In a four-stage micro servo this double gear takes the drive from one small pinion and passes it to the output gear. It spins on a fixed steel pin, 1.0 mm in diameter. Heights are in mm from its underside, which rests on the gear below.

- Driving pinion: 12 teeth, module 0.25, shifted out 0.3 module, tip radius 1.84, present from -0.2 to 2.4.
- Driven output gear: 26 teeth, module 0.35, shifted in 0.3 module, tip radius 4.76, face from 2.4 to 6.8.
- Both lie on one axis, 6.125 from the pin; pressure angle 20 degrees.
- The cover is at 6.95 above. Its walls are 5.05 from the pin up to a height of 2.6; from there up they close in to 2.26, except toward the output gear.
- At stall the driving pinion brings 17 mN m, and this gear carries 49 mN m.
- Gear moulds hold 0.03 on teeth and centres. Greased; 20,000 a year.

The centres fix the tooth counts: 2 × 6.125 / 0.25 - 12 = 37 on the wheel and 2 × 6.125 / 0.35 - 26 = 9 on the pinion. Widths, rims and material remain to be chosen.

The nine-tooth pinion is the hard place. At its 1.575 mm pitch radius, 49 mN m makes 31 N. It therefore runs across the output gear's whole 4.4 mm face, less its lead-in. Its roots bear an estimated 39 MPa, or 51 with play and tolerance taken up. Acetal yields near 65 and slides well on steel, so the gear is moulded in it as one piece.

The wheel is 2.2 mm thick, which leaves 0.2 to the output gear, and 9.55 across, which clears the walls by about 0.27. The pinion, 4.06 across, clears the closer walls above by 0.23. The bore is 1.04 mm. Under the pinion's teeth 0.78 mm of rim remains, slightly more than a tooth's height.

The gate sits in a dimple 0.2 mm deep in the underside, so its stub cannot rub. The pinion's upper tooth ends have a 0.3 mm lead-in, as the output gear comes down over them.

The model, in CadQuery:

```python
"""Third gear."""

import math
import cadquery as cq

WALL = 1.0
LEAD_IN = 0.3
EAR_Z = 16.3
DECK_Z = EAR_Z - 1.1  # underside of the gear deck
STAGES = [(10, 45, 0.2), (11, 38, 0.25), (12, 37, 0.25), (9, 26, 0.35)]
TOOTH_FORMS = [(0.5, 0.9, 1.1), (0.25, 1.05, 0.9), (0.3, 1.05, 0.9), (0.3, 1.0, 0.9)]
BACKLASH = [0.04, 0.03, 0.03, 0.02]  # off each wheel's teeth
PRESSURE, ROOT_GAP = 20, 0.2  # the gap under the mate's tips is in modules
CENTRES = [m * (small + large) / 2 for small, large, m in STAGES]
PIN_D = 1.0
PLAY = 0.04
FIRST_T, SECOND_T, THIRD_T, OUTPUT_T, WHEEL_GAP = 0.8, 0.9, 2.2, 4.4, 0.2  # the wheels' face widths, and the gap under each
FIRST_Z = DECK_Z + WALL + WHEEL_GAP
SECOND_Z = FIRST_Z + FIRST_T + WHEEL_GAP
THIRD_Z = SECOND_Z + SECOND_T + WHEEL_GAP
OUTPUT_Z = THIRD_Z + THIRD_T + WHEEL_GAP
GEAR_TOP = OUTPUT_Z + OUTPUT_T
DIMPLE_D, DIMPLE_H = 1.4, 0.2  # each gate lies sunk in a wheel's underside
WHEEL_GATE = (2.2, 0)


def polar(radius, angle):
    return radius * math.cos(math.radians(angle)), radius * math.sin(math.radians(angle))


def tips(stage):
    """Tip radii of a stage's pinion and wheel."""
    (small, large, module), (shift, pinion_addendum, wheel_addendum) = STAGES[stage], TOOTH_FORMS[stage]
    return module * (small / 2 + shift + pinion_addendum), module * (large / 2 - shift + wheel_addendum)


def teeth(z, stage, member, shift, thinning):
    """The outline of a stage's pinion (member 0) or wheel (1), with one tooth on +x: involute as deep as its mate touches, and a round root below."""
    alpha, module, centres = math.radians(PRESSURE), STAGES[stage][2], CENTRES[stage]
    count, tip, mate_tip = STAGES[stage][member], tips(stage)[member], tips(stage)[1 - member]
    pitch, step = module * count / 2, 360 / count
    base, mate_base = pitch * math.cos(alpha), (centres - pitch) * math.cos(alpha)
    start = math.hypot(base, centres * math.sin(alpha) - math.sqrt(mate_tip**2 - mate_base**2))
    root = centres - mate_tip - ROOT_GAP * module
    thickness = module * (math.pi / 2 + 2 * shift * math.tan(alpha)) - thinning

    def half(radius):
        roll = math.acos(base / radius)
        return math.degrees(thickness / (2 * pitch) + math.tan(alpha) - alpha - math.tan(roll) + roll)

    radii = [start + (tip - start) * f for f in (0, 0.05, 0.15, 0.4, 0.7, 1)]
    slope = half(start) - math.degrees(math.acos(base / start))

    def involute(middle, side):
        return [polar(r, middle + side * half(r)) for r in radii]

    def root_control(middle, side):
        foot = cq.Vector(*polar(start, middle + side * half(start)))
        flank = cq.Vector(*polar(1, middle + side * slope))
        gap = cq.Vector(*polar(1, middle + side * step / 2))
        return (foot - flank * ((foot.dot(gap) - root) / flank.dot(gap))).toTuple()[:2]

    outline = cq.Workplane("XY").moveTo(*polar(tip, -half(tip)))
    for k in range(count):
        middle, following = k * step, (k + 1) * step
        falling, rising = involute(middle, 1)[::-1], involute(following, -1)
        outline = (
            outline.threePointArc(polar(tip, middle), falling[0])
            .spline(falling[1:], includeCurrent=True)
            .bezier([root_control(middle, 1), polar(root, middle + step / 2)], includeCurrent=True)
            .bezier([root_control(following, -1), rising[0]], includeCurrent=True)
            .spline(rising[1:], includeCurrent=True)
        )
    # each root becomes one smooth edge
    sketch = cq.Sketch().face(outline.close().val()).clean()
    return cq.Workplane("XY", origin=(0, 0, z)).placeSketch(sketch)


def pinion(stage, z):
    return teeth(z, stage, 0, TOOTH_FORMS[stage][0], 0)


def wheel(stage, z):
    return teeth(z, stage, 1, -TOOTH_FORMS[stage][0], BACKLASH[stage])


def end_chamfer(radius, z, size):
    """The ring that is turned off the upper ends of teeth with that tip radius."""
    return (
        cq.Workplane("XZ")
        .polyline([(radius - 2 * size, z + size), (radius + size, z - 2 * size), (radius + size, z + size)])
        .close()
        .revolve(360, (0, 0, 0), (0, 1, 0))
    )


stage = 2
face = THIRD_T
height = GEAR_TOP - THIRD_Z
shaft = PIN_D

bore = shaft + PLAY
gear = (
    pinion(stage + 1, face)
    .extrude(height - face)
    .cut(end_chamfer(tips(stage + 1)[0], height, LEAD_IN))
    .union(wheel(stage, 0).extrude(face))
    .cut(cq.Workplane("XY").workplane(offset=-1).circle(bore / 2).extrude(height + 2))
    .cut(cq.Workplane(obj=cq.Solid.makeCone(bore / 2 + LEAD_IN, bore / 2, LEAD_IN)))
    .cut(
        cq.Workplane(obj=cq.Solid.makeCone(DIMPLE_D / 2, DIMPLE_D / 2 - DIMPLE_H, DIMPLE_H))
        .translate((*WHEEL_GATE, 0))
    )
)

result = gear
```
